Job: the left landing flap of a 3 m survey aircraft. x is measured from the centre line.

The wing's opening runs from x 69.6 to 488.5. The wing section is 12 % thick, with a chord of 277 mm at the inner end and 259 at the outer; the hinge line is at 76 % of it. The wing has three hinge lugs on a 2 mm carbon rod: two, 4 mm wide, at x 110 and 460, and a plain one, 20 mm wide, under the boom at x 300. Brass bushes, 3.5 mm outside and 3 long, are stock.

At x 300 a tail boom, 20 mm in diameter, passes over the flap. Its axis is 13 mm above the hinge line and falls 1.8° aft. Its socket, 24 wide, ends at the hinge line.

The flap moves from flush to 35° down. A 2 mm thick horn at x 415 drives it with up to 0.8 N·m; its foot lies 3.5 to 16 mm behind the hinge. Air load is about 0.3 N·m. We need 100 a year, good from -20 °C.

One flap has to pass under the boom without a break, so that one servo can drive it. I make it as a single hollow shell, 415 mm long, in sintered and painted PA12.

- The skin is 0.8 mm and the ends are 2 mm. Both ends are open behind the hinge, so that the powder is blown out from end to end.
- The nose is round about the hinge line, with a radius of 8 to 9 mm, so its gap to the wing stays the same through the travel.
- A trough of 22 mm diameter gives the boom 1 mm all round. It is enough at flush, and the flap only moves down from there. A slot 27 mm wide clears the socket and the lug under it.
- Beside each 4 mm lug a knuckle holds a bush. The lug at x 460, nearest the horn, has 0.5 mm of side play and locates the flap. The far one has over 2 mm, so an error in length can't bind it.
- The horn is bonded into a closed pocket 2.3 mm wide.

The model, in build123d:

```python
"""Flap left."""

import functools
import math
from build123d import *

SKIN = 0.8
RIB = 1
END_RIB = 2
FIT = 0.3  # of a sintered or laser-cut hole over what is bonded or slides in it
WING_Y, WING_Z, INCIDENCE, DIHEDRAL = 440, 275, 4, 1
SWEEP = 1.2  # of the leading edge, aft; the spar and the trailing edge sweep forward. The neutral point lies 114 behind the root's nose
JOINT_X = 505
PANEL_SPLIT = 960
TIP_X = 1420
CHORDS = [(0, 280), (JOINT_X, 258), (TIP_X, 148)]  # 0.66 m2
EDGE = 0.9
HINGE_GAP = 0.6
HINGE_ROD = 2
LUG_WIDTH = 4
LUG_RADIUS = 3
KNUCKLE = 4
HINGE_BUSH = (3.5, 3)
LUG_PLAY, LUG_FLOAT = 0.5, 0.005  # the first lug of each surface locates it; the others float by this share of their distance from it
FLAP_SPAN = (72, 487)
FLAP_LUGS = (460, 110)
FLAP_LINK_X = 415
FLAP_DROOP = 9
AILERON_LINK_X = 548
AILERON_PEG, AILERON_PEG_AFT = 3, 26
LINK_TILT = 5
HORN = 2
HORN_FOOT = (3.5, 16)
BOOM_X, BOOM_Y, BOOM_Z, BOOM_SLOPE = 300, 568, 285.5, 1.8
BOOM = 20
SOCKET = 24


def tan(degrees):
    return math.tan(math.radians(degrees))


def cos(degrees):
    return math.cos(math.radians(degrees))


def sin(degrees):
    return math.sin(math.radians(degrees))


def frame(origin, x_dir, up=(0, 0, 1)):
    x = Vector(x_dir).normalized()
    return Plane(origin, x, Vector(up) - x * x.dot(Vector(up))).location


def bar(x, y, z, at=Location()):
    """A block between two values of each coordinate."""
    return Solid.make_box(x[1] - x[0], y[1] - y[0], z[1] - z[0], Plane((x[0], y[0], z[0]))).moved(at)


def rod(d, start, end, at=Location()):
    way = Vector(end) - Vector(start)
    return Solid.make_cylinder(d / 2, way.length, Plane(start, z_dir=way)).moved(at)


def half(size):
    return (-size / 2, size / 2)


class Foil:
    """A lifting surface along +x with its origin at the root's leading edge: four-digit sections, a blunt trailing edge and a hinge line."""

    def __init__(self, chords, thickness, camber, hinge_at, sweep=0, dihedral=0, incidence=0):
        self.chords, self.thickness, self.camber, self.hinge_at = chords, thickness, camber, hinge_at
        self.sweep, self.dihedral, self.incidence = sweep, dihedral, incidence

    def chord(self, x):
        (x0, c0), (x1, c1) = self.chords[:2] if x <= self.chords[1][0] else self.chords[-2:]
        return c0 + (c1 - c0) * (x - x0) / (x1 - x0)

    def point(self, x, aft, up):
        turn = self.incidence
        return Vector(x, aft * cos(turn) + up * sin(turn) + x * tan(self.sweep), up * cos(turn) - aft * sin(turn) + x * tan(self.dihedral))

    def heights(self, chord, f):
        """Camber and half thickness at the fraction f of the chord."""
        camber = (0.8 * f - f * f) / 0.16 if f < 0.4 else (0.2 + 0.8 * f - f * f) / 0.36
        thick = 0.2969 * math.sqrt(f) - 0.126 * f - 0.3516 * f**2 + 0.2843 * f**3 - 0.1036 * f**4
        return chord * self.camber * camber, chord * 5 * self.thickness * thick + f * EDGE / 2

    def middle(self, x, f):
        return self.point(x, f * self.chord(x), self.heights(self.chord(x), f)[0])

    def skin(self, x, s, inset=0, chord=None):
        """s runs from -1 under the trailing edge through 0 at the nose to 1 above the trailing edge."""
        chord = chord or self.chord(x)

        def on(t):
            camber, thick = self.heights(chord, t * t)
            return self.point(x, chord * t * t, camber + math.copysign(thick, t))

        way = (on(s + 1e-4) - on(s - 1e-4)).normalized()
        return on(s) + Vector(0, way.Z, -way.Y) * inset

    def curve(self, x, start, end, inset=0, count=28, chord=None):
        return Edge.make_spline([self.skin(x, start + (end - start) * k / count, inset, chord) for k in range(count + 1)], parameters=list(range(count + 1)))

    def section(self, x, inset=0, chord=None):
        end = math.sqrt(1 - max(inset, 0) * 10 / (chord or self.chord(x)))
        edge = self.curve(x, -end, end, inset, chord=chord)
        return Wire([edge, Edge.make_line(edge @ 1, edge @ 0)])

    def body(self, x0, x1, inset=0):
        return Solid.make_loft([self.section(x0, inset), self.section(x1, inset)], ruled=True)

    def hinge(self, x):
        return self.middle(x, self.hinge_at)

    def nose_radius(self, x):
        return self.heights(self.chord(x), self.hinge_at)[1]

    def hinge_frame(self, x):
        """On the hinge line: x along it, y aft."""
        return frame(self.hinge(x), self.hinge(x + 1) - self.hinge(x), (0, sin(self.incidence), cos(self.incidence)))

    def by_hinge(self, x, aft, up):
        return self.hinge(x) + self.point(0, aft, up)

    def cove(self, x0, x1, grow=0):
        """The room of a control surface; with grow, that and the rear spar's wall."""

        def outline(x):
            radius = self.nose_radius(x) + HINGE_GAP + grow
            lip = radius - (0.7 if grow else 2 * HINGE_GAP)
            ahead = -math.sqrt(radius**2 - lip**2)
            corners = [self.by_hinge(x, *p) for p in ((ahead, lip), (ahead, 20), (90, 20), (90, -20), (ahead, -20), (ahead, -lip))]
            return Wire([Edge.make_three_point_arc(corners[-1], self.by_hinge(x, -radius, 0), corners[0]), *map(Edge.make_line, corners, corners[1:])])

        return Solid.make_loft([outline(x0), outline(x1)], ruled=True)

    def surface(self, x0, x1, inset=0):
        """A control surface: the section behind the hinge, with a round nose."""

        def outline(x):
            start, end = math.sqrt(self.hinge_at), math.sqrt(1 - inset * 10 / self.chord(x))
            upper, lower = self.curve(x, start, end, inset, 4), self.curve(x, -end, -start, inset, 4)
            nose = Edge.make_three_point_arc(lower @ 1, self.by_hinge(x, inset - self.nose_radius(x), 0), upper @ 0)
            return Wire([upper, Edge.make_line(upper @ 1, lower @ 0), lower, nose])

        return Solid.make_loft([outline(x0), outline(x1)], ruled=True)

    def underside(self, x, y, along=(1, 0, 0)):
        """The plane that touches the lower skin at x, y; its z points into the wing."""
        s = -0.7
        for _ in range(5):
            s = -math.sqrt(s * s + (y - self.skin(x, s).Y) / self.chord(x))
        at = self.skin(x, s)
        normal = (self.skin(x + 1, s) - at).cross(self.skin(x, s - 0.01) - self.skin(x, s + 0.01)).normalized()
        return frame(at, Vector(along) - normal * normal.dot(Vector(along)), normal)

    def rib(self, x0, thick, windows=((0.13, 0.14), (0.48, 0.15), (0.64, 0.11))):
        """A rib with oval windows, each given by its middle and length as fractions of the chord."""
        chord = self.chord(x0)
        with BuildPart() as rib:
            with BuildSketch(Plane.YZ.offset(x0)):
                with Locations((chord / 2, 0)):
                    Rectangle(2 * chord, 120)
                for f, length in windows:
                    with Locations((self.middle(x0, f).Y, self.middle(x0, f).Z)):
                        Ellipse(length * chord / 2, 0.68 * self.heights(chord, f)[1], rotation=-self.incidence, mode=Mode.SUBTRACT)
            extrude(amount=thick)
        return rib.part

    def stringers(self, x0, x1, fractions, depth, skin=1):
        """Webs along the span, which keep the upper skin (1) or the lower one (-1) from buckling."""

        def outline(x, f):
            top = self.heights(self.chord(x), f)[1]
            return Wire.make_polygon([self.middle(x, f) + (0, aft, skin * (top + up)) for aft, up in ((-RIB / 2, -depth), (RIB / 2, -depth), (RIB / 2, 5), (-RIB / 2, 5))])

        return [Solid.make_loft([outline(x0, f), outline(x1, f)], ruled=True) for f in fractions]


WING = Foil(CHORDS, 0.12, 0.022, 0.76, SWEEP, DIHEDRAL, INCIDENCE)
WING_AT = Pos(0, WING_Y, WING_Z)
IN_WING = WING_AT.inverse()
BOOM_LINE = Pos(0, BOOM_Y, BOOM_Z) * Rot(-BOOM_SLOPE, 0, 0)
BOOM_AT = BOOM_LINE * Pos(BOOM_X, 0, 0)
BOOM_IN_WING = IN_WING * BOOM_AT
DROOP = WING.hinge_frame(FLAP_LINK_X) * Rot(-FLAP_DROOP, 0, 0) * WING.hinge_frame(FLAP_LINK_X).inverse()
FLAP_LINK, AILERON_LINK = (WING.hinge_frame(x) * Rot(-LINK_TILT, 0, 0) for x in (FLAP_LINK_X, AILERON_LINK_X))


def along_hinge(foil, d, x0, x1):
    return rod(d, foil.hinge(x0), foil.hinge(x1))


def side_play(x, lugs):
    """Along the hinge, between a surface and the shell at x."""
    return round(LUG_PLAY + LUG_FLOAT * abs(x - lugs[0]), 1)


def knuckle_bush(foil, x, lugs):
    """The inner end of the bush in the knuckle outboard of that lug."""
    return foil.hinge_frame(x) * Pos(LUG_WIDTH / 2 + side_play(x, lugs), 0, 0)


def bush_seat(at, open_end):
    """The bush is bonded in it with the waxed hinge rod through all of them, which lines them up."""
    return rod(HINGE_BUSH[0] + FIT, (min(open_end, 0), 0, 0), (HINGE_BUSH[1] + max(open_end, 0), 0, 0), at)


def control_surface(foil, x0, x1, lugs, link=None, boom=None):
    """A hollow surface with a knuckle beside each hinge lug, a slot for its horn, and a trough where a boom passes over it."""
    own = [x for x in lugs if x0 < x < x1]
    slots = [(x, LUG_WIDTH + 2 * side_play(x, lugs)) for x in own] + ([(BOOM_X, SOCKET + 3)] if boom else [])
    slot = lambda x, width, grow: bar(half(width + 2 * KNUCKLE * grow / RIB), (-15, LUG_RADIUS + 0.7 + grow), half(30), foil.hinge_frame(x))
    trough = lambda grow: rod(BOOM + 2 + 2 * grow, (0, 70, 0), (0, 170, 0), boom)

    def window(x):
        """Both ends are open behind the hinge, so that a lance blows the powder out from end to end."""
        at, radius = foil.hinge_frame(x), foil.nose_radius(x)
        middle, end = LUG_RADIUS + radius, AILERON_PEG_AFT - AILERON_PEG if x == PANEL_SPLIT else 90
        room = rod(2 * radius, (-9, middle, 0), (9, middle, 0), at).fuse(bar(half(16), (middle + 0.5, end), half(30), at))
        return foil.surface(x - 4, x + 4, max(SKIN + 0.6, radius / 4)) & room

    with BuildPart() as room:
        add(foil.surface(x0 + END_RIB, x1 - END_RIB, SKIN))
        add([slot(x, width, RIB) for x, width in slots], mode=Mode.SUBTRACT)
        if link:
            add(bar(half(HORN + 4), (-15, 18), half(30), link), mode=Mode.SUBTRACT)
        if boom:
            add(trough(RIB), mode=Mode.SUBTRACT)
    with BuildPart() as surface:
        add(foil.surface(x0, x1))
        add([slot(x, width, 0) for x, width in slots], mode=Mode.SUBTRACT)
        if boom:
            add(trough(0), mode=Mode.SUBTRACT)
        add([window(x) for x in (x0, x1)], mode=Mode.SUBTRACT)
        add(room.part, mode=Mode.SUBTRACT)
        add([along_hinge(foil, HINGE_ROD + FIT, x0 - 1, x1 + 1), *[bush_seat(knuckle_bush(foil, x, lugs), -1) for x in own]], mode=Mode.SUBTRACT)
        if link:
            add([bar(half(HORN + FIT), (HORN_FOOT[0] - FIT / 2, HORN_FOOT[1] + FIT / 2), (-20, 1), link), bar(half(HORN + FIT), (-3.2, 4), (-20, -5), link)], mode=Mode.SUBTRACT)
    return surface.part


@functools.cache
def make_flap_left():
    return control_surface(WING, *FLAP_SPAN, FLAP_LUGS, DROOP.inverse() * FLAP_LINK, BOOM_IN_WING)


result = make_flap_left()
```
